- Seals the electric leads of a drone's arm where they enter the electronics bay.
- Opening: 18 × 12 mm with 4.5 mm corners, 18 mm deep, through machined aluminium. The grommet is pushed in by hand from the arm's side.
- Leads: two power cores of 4 mm and one signal lead of 2.5 mm. They arrive with plugs about 16 mm wide already fitted.
- Behind the opening the leads go on through a concentric 17 × 11 mm window.
- When the arm folds, the leads bend and pull just outside the grommet. They must not rub on metal.
- Water-based crop sprays, sun, and hosing down.
- 1,200 a year.

This seal has to go round leads whose plugs are too big for its bores. It is pressed in EPDM, which stands water-based sprays and sun, and afterwards slit to each bore with a knife, so it can be laid round the leads and pushed in.

The block is 18.3 × 12.3 mm with corners to match. It is squeezed 0.15 mm at each side, which closes the slits and holds it in place. It is 18 mm long and lines the whole opening, so no lead touches metal. A 0.5 mm chamfer at the leading end helps it in.

The bores have the leads' own diameters. The power cores lie side by side, 6.4 mm apart, with 2.4 mm of rubber between them; the signal lead lies above one of them. The thinnest wall between bores is 1.6 mm.

The section is constant, so a simple mould with three straight pins makes it.

The model, in CadQuery:

```python
"""Arm grommet."""

import cadquery as cq

LEAD_IN = 0.5
BRACKET_BACK = -50
WEB_FRONT = -32
WINDOW_W = 18
WINDOW_H = 12
WINDOW_FILLET = 4.5
ARM_GROMMET_L, ARM_GROMMET_GRIP = WEB_FRONT - BRACKET_BACK, 0.3  # it lines the whole window
POWER_CORE, SMALL_CORE = (4, 3.2, -2.3), (2.5, 2.5, 2.5)  # the diameter of an arm's leads, and their distances across (x) and up (y) from the opening's middle; z runs along the leads
small_sides = (-1,)

part = (
    cq.Workplane("XY")
    .rect(WINDOW_W + ARM_GROMMET_GRIP, WINDOW_H + ARM_GROMMET_GRIP)
    .extrude(ARM_GROMMET_L)
    .edges("|Z")
    .fillet(WINDOW_FILLET + ARM_GROMMET_GRIP / 2)
    .faces("<Z")
    .edges()
    .chamfer(LEAD_IN)
)
for (d, y, z), sides in ((POWER_CORE, (-1, 1)), (SMALL_CORE, small_sides)):
    part = (
        part.faces(">Z")
        .workplane(origin=(0, 0, 0))
        .pushPoints([(side * y, z) for side in sides])
        .hole(d)
    )

result = part
```
